A motor's feedback device has to be turned by hand to its electrical zero and then held there against vibration; three of these pieces hold it by its rim. Radii are from the motor's axis. The device's rear face, our datum, has a flat rim from 16.5 to 18.2. Round it runs a groove out to 22.5, and beyond that a ledge of the motor's end shield, level with the datum.

At each place an M2 screw with a 3.8 mm head stands at radius 20.5, in a round pocket 6 mm across. The space is dry and inside the motor. At three a motor, 3,600 are used each year.

The screw stands over the groove, so the clamp can bridge it like a small beam, one edge on the device and the other on the ledge. A plain disc of 5.8 mm does this. It reaches in to radius 17.6, which puts 0.6 on the rim, and out to 23.4, which puts 0.9 on the ledge. The screw is midway, so about half its force lands on the device.

Being round, the disc works at any angle and can't be fitted wrongly, and the 6 mm pocket keeps it in place while the screw is loose. It is 2 mm thick with a 2.2 hole for the M2 screw.

It is turned, drilled and parted from 6 mm free-cutting bar, then tumbled to take off the burrs and zinc plated.

CAD program (CadQuery, mm):

```python
"""Resolver clamp."""

import cadquery as cq

CLEARANCE = {2: 2.2, 2.5: 2.9, 3: 3.4}  # holes for M2, M2.5 and M3
CLAMP_D, CLAMP_T = 5.8, 2


result = (
    cq.Workplane("XY")
    .circle(CLAMP_D / 2)
    .circle(CLEARANCE[2] / 2)
    .extrude(CLAMP_T)
)
```
